- Guides the lifting cap of a pallet robot's beam; two posts per cap, 956 mm apart, 1600 a year.
- Datum: the steel cap's underside, which the post hangs from.
- It slides in a dry composite bush, 20 mm bore, 11.5 mm long. With the cap down, the bush's top is 5.5 mm below the datum, and the underside of the steel bridge that holds it is 19 mm below. The cap rises 60 mm, until the end stop's head meets the bridge.
- The deck is 83 mm below the datum with the cap down. A separate end stop with a 4 mm head stands between post and deck; its stem is 11.8 mm thick and 35 mm long.
- An M6 x 60 flush screw from the cap's top draws that stop up against the post.
- Braking with the load raised: 640 N sideways per cap, which one post may take alone.
- The cap is powder-coated after the post is fitted.

Braking with the cap up is the worst case. The bush is short and lets the post tilt, so the joint at the cap takes the bending. I put a 34 mm flange, 4 mm thick, on the post's top and weld it all round.

The lever from the bush's middle to the flange is 67 mm. That gives 640 N × 67 mm / 718 mm³ = 60 MPa, against about 205 MPa yield for 304.

The shank is 19.5 mm in the 20 mm bush. The 0.5 mm play absorbs spacing errors between two welded posts. Stainless steel runs bare in the bush, so the post is only masked while the cap is coated.

It is turned in one piece, 79 mm long, which leaves 4 mm for the stop's head. A 12 mm bore, 40 mm deep, takes the stop's stem, and a 6.6 mm hole leads the screw down to it. The foot tapers to enter the bush.

CAD program (CadQuery, mm):

```python
"""Guide post. Its flange is welded under the cap, and takes the moment when the robot brakes with its load raised.

Its foot is z = 0 and the cap's underside is z = 79. DECK_Z, BRIDGE_Z and BEAM_TOP are heights above the floor with the cap down."""

import math
import cadquery as cq

DECK_Z = 322
BEAM_TOP = 409
BEAM_T = 4
LIFT = 60
POST_D, POST_PLAY, POST_FLANGE_D = 20, 0.5, 34
STOP_STEM_D = 12
STOP_SOCKET_L = 40
BRIDGE_Z = 386
CLEAR = {3: 3.4, 4: 4.5, 5: 5.5, 6: 6.6, 8: 9, 10: 11, 12: 13.5}
LEAD_IN = 0.5


def tan(degrees):
    return math.tan(math.radians(degrees))


STOP_HEAD_T = BRIDGE_Z - LIFT - DECK_Z
POST_L = BEAM_TOP - BEAM_T - DECK_Z - STOP_HEAD_T

r, flange, seat, bore, socket = (POST_D - POST_PLAY) / 2, POST_FLANGE_D / 2, POST_L - BEAM_T, STOP_STEM_D / 2, STOP_SOCKET_L
post = (
    cq.Workplane("XZ")
    .polyline([(bore, 0), (r - 1.5, 0), (r, 3), (r, seat), (flange, seat), (flange, POST_L - LEAD_IN), (flange - LEAD_IN, POST_L), (CLEAR[6] / 2, POST_L),
               (CLEAR[6] / 2, socket + (bore - CLEAR[6] / 2) * tan(31)), (bore, socket)])
    .close()
    .revolve(360, (0, 0, 0), (0, 1, 0))
)

result = post
```
